Two small servos in a drone's docking station fold the propeller blades out of the way as the aircraft is drawn in. Each turns an arm that carries an upright finger.

Requirements, measured from the servo's axis and the face of its output horn:

- The horn is 26 mm across, with four M3 threads on a 16 mm circle, at 45° to the arm.
- The finger is a 22 mm aluminium tube with a 17 mm bore, open at the top, 190 mm from the axis. It is welded on and reaches 139 mm above the horn's face. Its foam pad is 30 mm across.
- The servo gives 2.8 N m, and 8.5 N m at its peak. The blade may press anywhere on the pad.
- Blades pass overhead, so apart from the finger nothing may stand more than 40 mm above the horn's face.
- The arm swings by 95° and out into the rain.
- 200 a year.

A flat lever is enough here, so a laser-cut plate will do. I choose 5 mm 5052 aluminium, which welds well to the finger and stands rain under powder coat.

The outline is a slot shape 30 mm wide, with its end centres on the servo's axis and the finger's, 190 mm apart. That width covers the 26 mm horn and leaves 4 mm round the 22 mm tube for the weld.

At its peak the servo pushes with 8.5 / 0.19 = 45 N. In the plate's plane that gives 8,500 / 750 = 11 MPa. Twist is worse: 45 N at the pad's top, about 137 mm above the plate, makes 6.1 N m and some 27 MPa of shear. The arm then twists by about 2°, which a padded finger can tolerate.

Four 3.4 mm holes take the horn's screws. They are smaller than the plate is thick, so they are drilled.

An 8 mm hole on the finger's axis drains the finger. A plain plate would shut the tube's lower end, and the open tube would hold some 30 ml of rain, which can freeze there. This hole is wider than the plate is thick, so the laser cuts it with the outline.

CAD program (build123d, mm):

```python
"""Sweeper arm. It swings under the blades."""

import math
from build123d import *

SWEEP_R = 190
SWEEP_HORN = (26, 4, 16)
SWEEP_T = 5
ROD_D = 22
ROD_PAD = (4, 120)
WEEP_D = 8  # rain leaves the open finger through the plate
CLEAR = {3: 3.4, 4: 4.5, 5: 5.5, 6: 6.6, 8: 9, 10: 11, 12: 14}
BELOW = (Align.CENTER, Align.CENTER, Align.MAX)


def sin(angle):
    return math.sin(math.radians(angle))


def cos(angle):
    return math.cos(math.radians(angle))


def bore(d, depth, places):
    """Flat-bottomed or through holes, into the faces at places."""
    with Locations(*places):
        Cylinder(d / 2, depth, align=BELOW, mode=Mode.SUBTRACT)


def pierce(d, points, top):
    """Holes through a flat plate that lies between z = 0 and top."""
    bore(d, top, [Pos(x, y, top) for x, y in points])


SWEEP_HORN_HOLES = [(SWEEP_HORN[2] / 2 * cos(a), SWEEP_HORN[2] / 2 * sin(a)) for a in range(45, 360, 90)]

with BuildPart() as part:
    with BuildSketch():
        with Locations((SWEEP_R / 2, 0)):
            SlotCenterToCenter(SWEEP_R, ROD_D + 2 * ROD_PAD[0])
    extrude(amount=SWEEP_T)
    pierce(CLEAR[3], SWEEP_HORN_HOLES, SWEEP_T)
    pierce(WEEP_D, [(SWEEP_R, 0)], SWEEP_T)

result = part.part
```
